- Two of these guide each wheel carrier of a mobile robot up and down, and also tie its bottom plate to the deck above.
- Datum: upper face of the bottom plate. The deck's underside is 166 mm above it. Both plates are 4 mm thick, with 6.6 mm holes for M6 screws.
- The carrier runs on linear ball bushings, 12 mm bore, 16 mm up and down from rest. The rods stand 68 mm apart, fore and aft.
- Thrust on each pair: 145 N fore and aft, acting at the floor, 96 mm below the middle of the bushings.
- The tyre runs 47 mm outside the rods. At worst it bears the whole laden robot, 585 N, which makes 27.5 N m of tilt on the pair.
- Dust from carpets; no washing.
- 8,000 a year.

Balls would soon groove soft steel, so I use linear shaft as it is sold: case-hardened and ground to h6 at 12 mm, the bushing's size. It only needs facing, a 0.5 mm chamfer that spares the bushing's seals and balls, and threads in its soft core. A light oil film is enough indoors.

The length is 166 mm, the distance between the plates, so the rod is a post as well. Each end has an M6 thread 14 mm deep; a 16 mm screw through a 4 mm plate uses 12 of it.

Tilt gives each rod at most 13.75 N m: 13,750 / 170 mm³ = 81 MPa. Half the thrust at mid-length makes 73 × 166 / 4 / 170 = 18 MPa, and its lever to the floor 73 × 96 / 170 = 41 MPa, both at right angles to the tilt. Together that is √(81² + 59²) = 100 MPa, low for this steel.

The part in CadQuery (millimetres):

```python
"""Guide rod. Also a post between the bottom plate and the deck."""

import cadquery as cq

PLATE_T = 4
FLOOR_Z = 36
DECK_Z = 206
FLOOR_TOP = FLOOR_Z + PLATE_T
POST_L = DECK_Z - FLOOR_TOP
BUSHING = (12, 21, 57)
PITCH = {3: 0.5, 4: 0.7, 5: 0.8, 6: 1}


def tapped(d, length):
    """A blind tapped hole, drilled three pitches past its thread."""
    core, deep = (d - PITCH[d]) / 2, length + 3 * PITCH[d]
    return (
        cq.Workplane("XZ")
        .polyline([(0, 0), (0, -deep - 0.6 * core), (core, -deep), (core, -length), (d / 2, -length), (d / 2, 0)])
        .close()
        .revolve(360, (0, 0, 0), (0, 1, 0))
    )


hole = tapped(6, 14)

result = (
    cq.Workplane("XY")
    .circle(BUSHING[0] / 2)
    .extrude(POST_L)
    .faces("|Z")
    .edges()
    .chamfer(0.5)
    .cut(hole.mirror("XY"))
    .cut(hole.translate((0, 0, POST_L)))
)
```
